Part of the end stops on the two big joints of a milling robot. Each joint has one at either end of its range, so 1,600 are needed a year, all alike. A lug on the moving arm runs into a polyurethane buffer, and this part holds the buffer.

- It sits on a machined iron face, centred 218 mm from the shoulder axis or 192 mm from the elbow axis.
- Toward the axis, the room ends at the reducer's rim: 190 mm at the shoulder, 165 mm at the elbow.
- The arm passes 68 mm above the seat.
- The buffer is 50 mm wide, 56 mm high and 30 mm thick. It is glued on, square to the direction of the blow, with its centre 32 mm above the seat.
- Worst blow: 13.4 kN m at the shoulder, which is 61 kN.
- It must not shift, and must be replaceable with hand tools.

61 kN along the seat is the case that counts. Two M16 screws of class 12.9, at about 110 kN each, hold 33 kN by friction. A 20 mm dowel between them takes the rest; even with all 61 kN on it, its shear is 194 MPa, and it presses the block with 153 MPa over 20 mm of depth. S355 bears that.

The blow also tips the block with 61 kN × 32 mm = 2 kN m, far less than the screws hold down.

A block of 50 × 86 × 60 mm backs the whole buffer. Screw heads on top would reach 76 mm and meet the arm, so they are sunk 20 mm. The screws stand 50 mm apart, which leaves 5 mm of metal outside each counterbore.

The shape is a length of flat bar: sawn, then drilled, counterbored and reamed from one side. Being symmetrical, it fits all four places.

CAD program (CadQuery, mm):

```python
"""Stop block."""

import cadquery as cq

CLEAR, SINK = 17.5, 26  # M16
STOP_BLOCK = (50, 86, 60)
STOP_BOLTS, STOP_DOWEL = [(0, -25), (0, 25)], 20
GRIP = 40  # the heads bear grip above the face of the tapped piece

block = (
    cq.Workplane("XY")
    .box(*STOP_BLOCK, centered=(True, True, False))
    .faces(">Z")
    .workplane(origin=(0, 0, STOP_BLOCK[2]))
    .pushPoints(STOP_BOLTS)
    .cboreHole(CLEAR, SINK, STOP_BLOCK[2] - GRIP)
    .faces(">Z")
    .workplane(origin=(0, 0, STOP_BLOCK[2]))
    .hole(STOP_DOWEL)
)

result = block
```
